This part turns a motor's rotation into the thrust that moves a recliner. Datum: the front face of its thrust bearing; distances run toward the far end.

- Bearing: 12 mm bore, from -12 to 0. A flanged M8 screw clamps its inner ring from behind. A washer 18 mm across and 1.2 thick lies in front.
- Worm wheel: bore 14.1 mm, from 1.3 to 24.5, driven by a 5 mm cross pin at 21.5.
- Steady bush: bore 16.3 mm, from 29 to 38.5.
- Plastic nut: Tr16x4, right-hand, root 16.2 mm. Between its hard stops it covers 51 to 500.5. At full travel its middle is at 464.
- Far end: a plain pocket, 10.2 mm bore, from 501.5 to a floor at 512.

Thrust is 3,000 N either way, 4,000 at the peak and 5,600 in a stall; torque is 3.7, 4.9 and about 7 N m. It turns at 105 rpm, two minutes in twenty, greased, in dry rooms. Yearly need: 60,000.

At full travel, the screw is a strut 464 mm long. On its 11.5 mm root it buckles at π² × 205,000 × 858 / 464² = 8.1 kN, twice the peak and 1.4 times the stall.

I roll the thread on bright C45 bar. Rolling is fast at this volume and leaves a smooth flank for the plastic nut. It raises the crest from bar of the pitch diameter, so the 14 mm bar serves unmachined as the wheel's seat. The crest is 15.7 mm, which leaves 0.25 mm a side in the nut and 0.3 mm in the steady bush.

Only the ends are turned: a 12 mm journal for the bearing and a 10 mm one for the pocket. The first step is only about 1 mm high, and the washer widens it for the bearing's inner ring. That journal ends 0.5 mm inside the bearing, so the M8 screw clamps the ring and not the shaft. Its thread is 12.5 mm deep. A 5 mm cross hole takes the drive pin, and a thin black finish covers the steel.

The model, in build123d:

```python
"""Lead screw. Bright bar with a rolled thread; only its ends are machined.

z runs along the axis toward the far end. The brief's datum, the bearing's front face, is at z = 36.5 (SEAT_Y).
"""

import math
from build123d import *

SEAT_SCREW_Y = (20.5, 40.5)
THRUST_BEARING = (12, 37, 12)
BEARING_Y = (sum(SEAT_SCREW_Y) - THRUST_BEARING[2]) / 2
SUPPORT_WASHER = (12.1, 18, 1.2)  # DIN 988; it gives the inner ring its full shoulder
RETAINER_D = 8
RETAINER_TAP_L, RETAINER_DRILL_D, RETAINER_DRILL_L = 12.5, 6.8, 15.5
SCREW_D, LEAD, FLANK_ANGLE = 16, 4, 30
BAR_D = SCREW_D - LEAD / 2  # the thread is rolled up from bar of its pitch diameter
SCREW_CREST_D, SCREW_ROOT_D, SCREW_GROOVE_W = 15.7, 11.5, 1.35  # the crest at the low limit of its tolerance
SCREW_Y = (BEARING_Y + 0.5, 547.5)  # it ends short of the bearing's face, so that the retaining screw clamps the inner ring
SEAT_Y = BEARING_Y + THRUST_BEARING[2]
SHOULDER_Y = SEAT_Y + SUPPORT_WASHER[2]
THREAD_Y, RUN_OUT = (63, 537), 2.5
JOURNAL_D = 10
DRIVE_PIN_D = 5
DRIVE_PIN_Y = 58


def groove_turn(root_d, open_d, root_w, angle, lead):
    """One right-hand turn of a thread's groove about z, from its root out to where it is open."""
    open_w = root_w + abs(open_d - root_d) * math.tan(math.radians(angle / 2))
    with BuildPart() as groove:
        with BuildLine():
            path = Helix(lead, lead, root_d / 2)
        with BuildSketch(Plane.XZ):
            Polygon((root_d / 2, -root_w / 2), (open_d / 2, -open_w / 2), (open_d / 2, open_w / 2), (root_d / 2, root_w / 2), align=None)
        sweep(path=path, is_frenet=True)
    return groove.part


def screw_outline():
    """Radius and place of each corner of the screw, from the bearing's journal over the wheel's seat and the thread to the far journal."""
    journal, bar, crest, root, tip = THRUST_BEARING[0] / 2, BAR_D / 2, SCREW_CREST_D / 2, SCREW_ROOT_D / 2 - 0.25, JOURNAL_D / 2
    return [(journal - 0.5, SCREW_Y[0]), (journal, SCREW_Y[0] + 0.5), (journal, SHOULDER_Y), (bar - 0.1, SHOULDER_Y), (bar, SHOULDER_Y + 0.3),
            (bar, THREAD_Y[0]), (crest, THREAD_Y[0] + RUN_OUT),
            (crest, THREAD_Y[1] - RUN_OUT), (root, THREAD_Y[1]), (tip, THREAD_Y[1]), (tip, SCREW_Y[1] - 0.7), (tip - 0.7, SCREW_Y[1])]


groove = groove_turn(SCREW_ROOT_D, SCREW_D + 0.6, SCREW_GROOVE_W, FLANK_ANGLE, LEAD)
turns = math.ceil((THREAD_Y[1] - THREAD_Y[0]) / LEAD) + 1
with BuildPart() as screw:
    with BuildSketch(Plane.XZ):
        Polygon((0, SCREW_Y[0]), *screw_outline(), (0, SCREW_Y[1]), align=None)
    revolve(axis=Axis.Z)
    with BuildSketch(Plane.XZ):  # tapped hole for the retaining screw
        tap, drill, end = RETAINER_D / 2, RETAINER_DRILL_D / 2, SCREW_Y[0]
        Polygon((0, end), (tap + 0.3, end), (tap, end + 0.3), (tap, end + RETAINER_TAP_L), (drill, end + RETAINER_TAP_L), (drill, end + RETAINER_DRILL_L),
                (0, end + RETAINER_DRILL_L + drill * math.tan(math.radians(31))), align=None)
    revolve(axis=Axis.Z, mode=Mode.SUBTRACT)
    with Locations(Location((0, 0, DRIVE_PIN_Y), (0, 90, 0))):  # a cross pin drives the wheel
        Cylinder(DRIVE_PIN_D / 2, SCREW_D, mode=Mode.SUBTRACT)
    with Locations(*[(0, 0, THREAD_Y[0] + LEAD * (turn + 0.5)) for turn in range(turns)]):
        add(groove, mode=Mode.SUBTRACT)

result = screw.part
```
